- Cover for an electrical bay in the side of an outdoor vehicle, opened often by hand.
- Datum: centre of the doorway, and the door's lower line, 2 above the side plate's lower edge. The doorway is 470 wide, from 48 to 233 high, with a sponge seal round its inside that stands 2.5 proud.
- Free room on the side plate: 270 to each side, and up to 256 high.
- It swings down about an axis 8 below the lower line. A bought friction hinge of 6 Nm must hold it at any angle; its leaf has two M6 holes at ±32, 23 up.
- Two bought quarter-turn latches, 0.2 kg each with tongue, need 22 mm round seats.
- 120 a year.

The hinge decides the thickness. A flat 520 x 250 sheet of 3 mm weighs 3.1 kg. Held out level, it gives 3.1 x 9.81 x 0.133 = 4.0 Nm, and the latches add 0.6. The 6 Nm hinge holds that, while 4 mm sheet would use up nearly all of it.

So the door is a plain laser-cut blank of S235, painted, with no bends. It overlaps the doorway by 25 at the sides, 17 above and 48 below, where the hinge leaf needs its place. Corners are rounded to 4.

The latch holes are Ø22.3, at ±125 and 148 up. That is just above the doorway's middle, so both latches pull the sheet onto the seal. How evenly a thin flat door squeezes it remains to be tried.

Two M6 threads take the leaf's screws straight into the sheet, so no nuts stand behind it.

The model, in build123d:

```python
"""Door."""

from build123d import *

def both(*values):
    """Each value, and its opposite."""
    return [sign * v for v in values for sign in (-1, 1)]


DOOR_W = 520
DOOR_H = 250
DOOR_T = 3
LATCHES, LATCH_HOLE = [(x, 148) for x in both(125)], 22.3
LEAF_H = 46
LEAF_SCREWS = [(x, LEAF_H / 2) for x in both(32)]

with BuildPart() as door:
    with BuildSketch():
        RectangleRounded(DOOR_W, DOOR_H, 4, align=(Align.CENTER, Align.MIN))
    extrude(amount=DOOR_T)
    with Locations(*LATCHES):
        Hole(LATCH_HOLE / 2)
    with Locations(*LEAF_SCREWS):
        Hole(6 / 2)

result = door.part
```
